A holding brake presses its lined disc between a moving armature and a fixed plate. This is the fixed plate. Its rubbing face is the datum; distances run away from the disc.

- The disc's lining runs from 66 to 84 mm across and presses with 314 N. It must find dry friction of about 0.3, and drags with up to 4.7 N m.
- The plate stands on three posts, 7 mm across, on a 92 mm circle at 30°, 150° and 270°. M4 button-head screws, heads 2.2 mm high, come through it into the posts.
- A bracket wall stands 5.5 mm away, and nothing may touch it.
- Screw heads on that wall reach to 2.3 mm from the datum, within 27.6 mm of the axis.
- Two coil wires, 1.6 mm thick, pass at 90°. They leave the wall at 45 mm radius and lean out to 47 mm beside the disc. Their rubber bush in the wall, 8 mm across, reaches to 3 mm from the datum.
- The surrounding bore is 104.6 mm.
- One per brake, 6,000 a year.

A flat steel ring does the job, so it is stamped from mild steel. The rubbing face is ground flat, so that the whole lining bears, and then phosphated and left dry, because oil would cost friction.

The wall behind sets the thickness. Of 5.5 mm, the screw heads take 2.2; a plate of 2.4 mm leaves 0.9 mm of air. The wires' bush comes nearer: it ends 0.6 mm short of the plate.

The bore is 60 mm. It clears the screw heads on the wall by 2.4 mm and still lies 3 mm inside the lining's inner edge. The outside is 102 mm, 1.3 mm clear of the bore around it.

Three 4.5 mm holes take the M4 screws. Three notches, 7.2 mm wide, are cut into the rim between them; the one at 90° lets the coil wires past. They end at a radius of 42.4 mm, just outside the lining, so they take nothing from the rubbing area.

The part in FreeCAD (millimetres):

```python
"""Brake plate. Its rubbing face is z = PLATE_T; the bracket wall lies toward -z."""

import math
import FreeCAD as App
import Part
from FreeCAD import Vector

CLEAR = {2.5: 2.9, 3: 3.4, 4: 4.5, 5: 5.5}
BRAKE_D = 102
PLATE_T = 2.4
PLATE_BORE = 60
BRAKE_PCD = 92  # the posts, here called spacers, and their screws
SPACER_ANGLE = 30
NOTCH_W = 7.2
PLATE_SCREW = 4


def polar(radius, degrees):
    return radius * math.cos(math.radians(degrees)), radius * math.sin(math.radians(degrees))


def circle_of(pcd, count, start=0):
    return [polar(pcd / 2, start + 360 * k / count) for k in range(count)]


SPACER_XY = circle_of(BRAKE_PCD, 3, SPACER_ANGLE)


def notched_plate(bore, notch_angles, thickness):
    """A flat ring with notches in its rim; the coil's wires pass through one of them."""
    origin, axis = Vector(0, 0, 0), Vector(0, 0, 1)
    # The rim's seam lies in the first notch
    disc = Part.makeCylinder(BRAKE_D / 2, thickness).rotated(origin, axis, notch_angles[0])
    ring = disc.cut(Part.makeCylinder(bore / 2, thickness))

    r = BRAKE_PCD / 2
    outer = r + 2 * NOTCH_W
    h = NOTCH_W / 2
    arc = Part.Arc(Vector(r, -h, 0), Vector(r - h, 0, 0), Vector(r, h, 0)).toShape()
    sides = Part.makePolygon([Vector(r, h, 0), Vector(outer, h, 0), Vector(outer, -h, 0), Vector(r, -h, 0)])
    notch = Part.Face(Part.Wire([arc] + sides.Edges)).extrude(Vector(0, 0, thickness))
    return ring.cut([notch.rotated(origin, axis, a) for a in notch_angles])


ARMATURE_NOTCHES = [SPACER_ANGLE + 60 * k for k in range(6)]
PLATE_NOTCHES = ARMATURE_NOTCHES[1::2]

plate = notched_plate(PLATE_BORE, PLATE_NOTCHES, PLATE_T)
holes = [Part.makeCylinder(CLEAR[PLATE_SCREW] / 2, PLATE_T, Vector(x, y, 0)) for x, y in SPACER_XY]

result = plate.cut(holes).removeSplitter()
Part.show(result)
```
